Where a cable harness enters a robot motor, a metal plate closes the cable box. The joint must keep out dust and water to IP67, at up to about 90 °C and with some oil about.

The datum is the middle of the seat's long inner edge; x runs outward.
- Seat and plate are flat and alike: 98 mm wide from x = 0 to 11, then narrowing evenly to 74 mm at x = 35.
- Window in both: 22 mm along x by 52 mm, centred at x = 16.
- Two M5 screws at x = 14, 35 mm to either side, tightened to only 1 N m.
- Gap between seat and plate when closed: 1.2 mm.
- One to a motor, 4,000 a year.

Two lightly tightened screws have to squeeze the whole joint, so the rubber's area must be small. At 1 N m each M5 screw pulls with about 1 kN. A sheet that filled the seat round the window would have about 2,000 mm². I cut a frame only 2.5 mm wide along the outer edge, and the area falls to about 800 mm², which gives more than twice the pressure.

Each screw has an eye with 2.5 mm of rubber round its 5.5 mm hole, so that no water creeps in along the thread. A narrow bar ties each eye to the frame and keeps the gasket in shape while it is laid on by hand. Inner corners are rounded 0.5 mm.

The sheet is 1.5 mm NBR, which the 1.2 mm gap squeezes by 20 %. NBR stands the oil. A steel-rule die cuts it in one stroke.

The model, in FreeCAD:

```python
"""Gland gasket. A frame, with a bar and an eye at each screw.

The origin lies on the axis of the motor's shaft, and outward is -x: the brief's datum is at x = -79, y = 0.
"""

import FreeCAD as App
import Part
from FreeCAD import Vector

HALF = 77.5
EDGE_R = 3
CLEARANCE = {3: 3.4, 4: 4.5, 5: 5.5, 6: 6.6, 8: 9, 10: 11}
BOX_HALF, BOX_KNEE, BOX_END, BOX_END_HALF = 49, -90, -114, 37
GLAND_SCREWS = ((-93, 35), (-93, -35))
GASKET_T = 1.5
GASKET_BAND = 2.5  # width of the frame, of the bars and of the rubber round each screw hole: narrow, so that two screws can squeeze it all
GASKET_R = 0.5
GLAND_INNER = -79


def corners(solid):
    """The upright edges of a plate that is GASKET_T thick."""
    return [e for e in solid.Edges if abs(e.CenterOfMass.z - GASKET_T / 2) < 1e-4]


def gland_outline():
    """The outline as a face, with sharp corners."""
    plan = (
        (GLAND_INNER, BOX_HALF),
        (BOX_KNEE, BOX_HALF),
        (BOX_END, BOX_END_HALF),
        (BOX_END, -BOX_END_HALF),
        (BOX_KNEE, -BOX_HALF),
        (GLAND_INNER, -BOX_HALF),
    )
    points = [Vector(x, y, 0) for x, y in plan]
    return Part.Face(Part.makePolygon(points + points[:1]))


up = Vector(0, 0, GASKET_T)

openings = gland_outline().makeOffset2D(-GASKET_BAND).extrude(up)
for x, y in GLAND_SCREWS:
    bar = Part.makeBox(HALF, GASKET_BAND, GASKET_T, Vector(x - HALF / 2, y - GASKET_BAND / 2, 0))
    eye = Part.makeCylinder(CLEARANCE[5] / 2 + GASKET_BAND, GASKET_T, Vector(x, y, 0))
    openings = openings.cut(bar).cut(eye)

gasket = gland_outline().extrude(up)
gasket = gasket.makeFillet(EDGE_R, corners(gasket))
for x, y in GLAND_SCREWS:
    gasket = gasket.cut(Part.makeCylinder(CLEARANCE[5] / 2, GASKET_T, Vector(x, y, 0)))
for opening in openings.Solids:
    gasket = gasket.cut(opening.makeFillet(GASKET_R, corners(opening)))

result = gasket
Part.show(result)
```
